The back of a microtome's hood is open for wiring and service. What closes it also carries the fan and the mains fittings. Datum: the middle of the hood's lower edge.

- The hood has a recess 221 mm wide, 230.5 mm high and 1.9 mm deep, round an opening of 196 x 218 mm. M4 inserts sit at ±104 mm, 10 and 224 mm high.
- Fan: 80 x 80 x 25 mm, bore 76.4 mm, screws on a 71.5 mm square. The same M4 screws hold a wire finger guard over the hole on the outside. Air also passes through vents in the machine's floor.
- C14 inlet: cut-out 27.5 x 32 mm, M3 screws 40 mm apart, 30 mm deep inside.
- Snap-in mains switch: cut-out 22 x 28.5 mm.
- Motors leave 37 mm free inside; up to 42 mm height the base casting leaves only 7 mm.
- 230 V: every metal surface within reach must be earthed.
- Wiped with 70% ethanol; 10 to 40 °C.
- Yearly need: 300.

Mains fittings sit in this plate, so it is steel: an earth stud can be welded on, and the whole plate is then earthed. It is a flat piece of DC01, laser-cut and powder coated. Without a stud the earth wire would have no place on it, and a lug laid on the coat would make no contact. So before coating, an M4 x 12 stud is welded to the inner face, 5 mm from the middle on the switch's side and 64 mm up, and its thread and flange are masked. With its 1 mm flange it reaches 13 mm inside, above the base casting and well within the 37 mm that the motors leave. The coat would also insulate the fan's finger guard, so a 10 mm circle round the fan's lower screw hole on the inlet's side stays bare on the outside. The guard's eyelet is 8.5 mm wide and so lies wholly on bare steel; a smear of petroleum jelly under it keeps rust out of the contact.

At 1.9 mm thick it lies flush in the hood's recess. It measures 220 x 230 mm, which leaves 0.5 mm at the sides and the top. Four 4.5 mm holes match the inserts, and with those screws out the whole opening is free for plugging in cables.

The fan is centred 165 mm up, in the upper part of the opening. The vents are in the floor, so the air passes through the machine between them. The plate's hole is 76.4 mm, the fan's own bore, and does not throttle it.

Inlet and switch sit side by side at 89 mm height, below the fan and above the base casting, which would foul the inlet's 30 mm depth. Their centres are 72 mm apart, so the mains wires between them stay short.

CAD program (OpenSCAD, mm):

```openscad
// Rear plate, seen from outside. y = 0 is the bench, 24 below the hood's lower edge; z = 0 is the outer face.

$fn = 96;

CLEAR_3 = 3.4;  // ISO 273 medium
CLEAR_4 = 4.5;
THIN = 1.9;
HOOD_BOTTOM = 24;
HOOD_SCREW_Z = 34;
PLATE_HALF = 110;
PLATE_TOP = 254;
PLATE_R = 2;
PLATE_SCREWS = [for (y = [-104, 104], z = [HOOD_SCREW_Z, 248]) [y, z]];
FAN_AT = [0, 189];
FAN_PITCH = 71.5;  // outside, a 10 mm circle round the lower hole on the inlet's side stays free of paint: it earths the finger guard
FAN_BORE = 76.4;
INLET_AT = [-33, 113];  // IEC 60320 C14
INLET_CUT = [27.5, 32];
INLET_PITCH = 40;
ROCKER_AT = [39, 113];
ROCKER_CUT = [22, 28.5];
EARTH_AT = [5, 88];  // weld stud on the inner face; thread and flange stay free of paint
EARTH_STUD = [4, 12];  // M4: diameter, length
EARTH_FLANGE = [5.5, 1];

function square_of(pitch, centre = [0, 0]) =
    [for (s = [-1, 1], t = [-1, 1]) centre + [s, t] * pitch / 2];

module holes(places, d) {
    for (p = places) translate(p) circle(d = d);
}

module outline() {
    offset(r = PLATE_R) offset(delta = -PLATE_R)
        translate([-PLATE_HALF, HOOD_BOTTOM])
            square([2 * PLATE_HALF, PLATE_TOP - HOOD_BOTTOM]);
}

module earth_stud() {
    translate(concat(EARTH_AT, -THIN - EARTH_FLANGE[1])) {
        cylinder(d = EARTH_FLANGE[0], h = EARTH_FLANGE[1] + THIN / 2);  // runs into the plate, as welded
        translate([0, 0, -EARTH_STUD[1]])
            cylinder(d = EARTH_STUD[0], h = EARTH_STUD[1] + EARTH_FLANGE[1] / 2);
    }
}

module plate() {
    translate([0, 0, -THIN]) linear_extrude(THIN) difference() {
        outline();
        holes(concat(PLATE_SCREWS, square_of(FAN_PITCH, FAN_AT)), CLEAR_4);
        translate(FAN_AT) circle(d = FAN_BORE, $fn = 192);
        translate(INLET_AT) {
            square(INLET_CUT, center = true);
            holes([for (s = [-1, 1]) [s * INLET_PITCH / 2, 0]], CLEAR_3);
        }
        translate(ROCKER_AT) square(ROCKER_CUT, center = true);
    }
    earth_stud();
}

plate();
```
